- Carries one rubber tyre on a driven shaft of a banknote counter. Fourteen go in each machine, 420,000 a year.
- Shaft: 10 mm across, with a flat 4.2 mm from its axis.
- Tyre: natural rubber, 28.2 mm bore, 7 mm wide, 36 to 38 mm outside. It is ground on the finished shaft, and must neither creep round nor walk off afterwards. Its bore has a groove 0.5 mm deep round the middle, and six slots along the axis, 1 mm deep and 1.5 mm wide, that take the core's bead and splines.
- The closest tyres stand 10.8 mm apart, centre to centre.
- Next to it on the shaft come another core, a spacer 13.5 mm across or a clip 16 mm across.
- The tread pulls with up to about 8 N at 18 mm radius, at up to 1,430 rpm.
- Any looseness on the shaft shows as an uneven feed gap.

At 420,000 a year the core is moulded in acetal, drawn along its axis. A hub, a 2 mm web and a thin rim keep the sections light.

The hub is 10.8 mm long, so cores pushed together set the tyres' spacing by themselves. Its D-shaped bore is 0.09 mm under the shaft's size. The core is pressed on and has no play when the tyre is ground.

The rim is 29 mm across, which stretches the tyre by 3%. A bead 0.5 mm high round the middle keeps it from walking off. Six splines, 1 mm high, drive it: 8 N x 18 mm makes 0.14 N m, or about 1.6 N on each.

The mould's gate sits on a 2.2 mm pip on the web, 10 mm from the axis. Neither spacer nor clip reaches that far, so a gate mark can't hold the cores apart.

The model, in CadQuery:

```python
"""Roller core."""

from math import radians, sqrt, tan
import cadquery as cq

DRAFT = 1
CORE_D = 29
CORE_L = 10.8
BEAD = 0.5
CORE_FIT, SPLINES, SPLINE_H, SPLINE_W = 0.09, 6, 1, 1.5  # the cores are pressed on their shafts
PIP_X, PIP_D = 10, 2.2  # a pip on the core's web takes the mould's gate, clear of spacers, clips and the next core
TYRE_W = 7
SHAFT_D = 10
SHAFT_FLAT = 4.2


def turned(corners, x=0):
    """A body of revolution about z, from corners (radius, z)."""
    return cq.Workplane("XZ", origin=(x, 0, 0)).polyline(corners).close().revolve(360, (0, 0, 0), (0, 1, 0))


def post(d, start, end, x=0):
    """A round boss along z, d across at its end, with draft."""
    return turned([(0, start), (d / 2 + abs(end - start) * tan(radians(DRAFT)), start), (d / 2, end), (0, end)], x)


def flatted(d, flat, length):
    """A round with a flat at +y, along z."""
    x = sqrt((d / 2) ** 2 - flat**2)
    return (
        cq.Workplane("XY")
        .moveTo(-x, flat)
        .threePointArc((0, -d / 2), (x, flat))
        .close()
        .extrude(length, both=True)
    )


def spoked(hub_l, rim_d, rim_w, play):
    """Hub with a D bore, web and rim, parted in the middle."""
    half = [(0, hub_l / 2), (6.85, hub_l / 2), (7, 1), (rim_d / 2 - 2, 1), (rim_d / 2 - 1.9, rim_w / 2), (rim_d / 2, rim_w / 2)]
    rounded = (7, rim_d / 2 - 2, rim_d / 2)
    return (
        turned([*half, *((r, -z) for r, z in half[::-1])])
        .edges("%CIRCLE")
        .filter(lambda e: any(abs(e.radius() - r) < 0.01 for r in rounded))
        .fillet(0.4)
        .cut(flatted(SHAFT_D + play, SHAFT_FLAT + play / 2, hub_l))
    )


def bead(d):
    """A ring round the middle of a core keeps its tyre from walking off, and splines drive it."""
    ring = turned([(d / 2 - BEAD, -3 * BEAD), (d / 2 + BEAD, -BEAD), (d / 2 + BEAD, BEAD), (d / 2 - BEAD, 3 * BEAD)])
    splines = (
        cq.Workplane("XY")
        .polarArray(d / 2, 0, 360, SPLINES)
        .rect(2 * SPLINE_H, SPLINE_W)
        .extrude(TYRE_W / 2, both=True)
    )
    return ring.union(splines)


result = (
    spoked(CORE_L, CORE_D, TYRE_W, -CORE_FIT)
    .union(bead(CORE_D))
    .union(post(PIP_D, 0, CORE_L / 2, PIP_X))
)
```
